- Joins a supply wire to a coil's blade inside a cable plug, and feeds a lamp board.
- Datum: its lower end, up positive, and its back face. It stands in a plastic pocket 5 x 1 mm, 13.5 deep, and must not pull out with the blade.
- The blade, 0.8 mm thick, comes up edge-on to 8.3 mm.
- An M3 screw at 16.8 clamps wires of up to 1.5 mm² on the back face, under a 6 mm square plate.
- The lamp board stands parallel in front, 8.1 to 9.1 mm from the back face, with a 1.6 mm hole at 21.3 up.
- 24 V, 1.4 A continuous, warm; plugged a few dozen times.
- 40,000 a year.

One strip of brass can be spring, terminal and solder pin, and a progressive die makes it in one pass at 40,000 a year. C260 conducts, springs and solders; tin keeps the surface clean.

The lower end is a fork with a 0.5 mm gap. The 0.8 mm blade spreads each tine by 0.15 mm, which presses with about 4 N. The tines taper from 1.2 mm at the root to 0.7 near the tip, which evens out the stress at roughly 245 MPa. The fork's root at 10.5 mm clears the blade.

Barbs 5.2 mm wide bite into the 5 mm pocket, and 6 mm shoulders stop on its rim. Sheet of 0.6 mm holds barely one thread, so the screw hole has a drawn collar: 1.4 mm in all, nearly three threads. A tail 1.4 mm wide bends forward at 21.3 and ends 1.4 mm beyond the board for soldering.

The model, in build123d:

```python
"""Contact, lying on its back: y runs up from its lower end, z forward from its back face."""

from build123d import *

CARRIER_H = 15
CONTACT_Z, TERMINAL_Z, TAIL_Z = 1.5, 18.3, 22.8
CONTACT_W = 4.4
CONTACT_T = 0.6
CONTACT_L = 19.5
BARB_W = 5.2
BARB_Y = 12
FORK_L, FORK_W, FORK_GAP = 10.5, 2, 0.5
TAIL_W, TAIL_L, TAIL_R, TERMINAL_D, COLLAR_H = 1.4, 10.5, 1.2, 3, 0.8  # M3 terminal
CLAMP_W = 6
BOTTOM = (Align.CENTER, Align.CENTER, Align.MIN)


def rod(d, z0, z1, mode=Mode.ADD):
    """A cylinder on the z axis of the part being built."""
    with Locations((0, 0, z0)):
        Cylinder(d / 2, z1 - z0, align=BOTTOM, mode=mode)


def both_sides(half):
    """A closed outline from its right half."""
    return half + [(-x, *rest) for x, *rest in reversed(half)]


def contact_outline(tail=0):
    """Two tapered tines with a lead-in, a barb on each edge, the terminal's plate, and a solder tail of this flat length."""
    edge, shoulder = CONTACT_W / 2, CARRIER_H - CONTACT_Z
    half = [(FORK_W / 2, FORK_L), (FORK_W / 2 + 0.5, 3), (FORK_GAP / 2, 2), (FORK_GAP / 2, 1.5), (1, 0), (edge, 0),
            (edge, FORK_L), (BARB_W / 2, BARB_Y), (BARB_W / 2, shoulder), (CLAMP_W / 2, shoulder), (CLAMP_W / 2, CONTACT_L)]
    return both_sides(half + ([(TAIL_W / 2, CONTACT_L), (TAIL_W / 2, CONTACT_L + tail)] if tail else []))


def make_earth_contact():
    with BuildPart() as part:
        with BuildSketch():
            Polygon(*contact_outline(), align=None)
        extrude(amount=CONTACT_T)
        with Locations((0, TERMINAL_Z - CONTACT_Z)):
            rod(TERMINAL_D + CONTACT_T, CONTACT_T, CONTACT_T + COLLAR_H)
            Hole(TERMINAL_D / 2)
    return part.part


with BuildPart() as part:
    add(make_earth_contact())
    y, z = TAIL_Z - CONTACT_Z, CONTACT_T / 2
    with BuildLine():
        FilletPolyline((0, CONTACT_L, z), (0, y, z), (0, y, TAIL_L), radius=TAIL_R + CONTACT_T / 2)
    with BuildSketch(Plane((0, CONTACT_L, z), x_dir=(1, 0, 0), z_dir=(0, 1, 0))):
        Rectangle(TAIL_W, CONTACT_T)
    sweep()

result = part.part
```
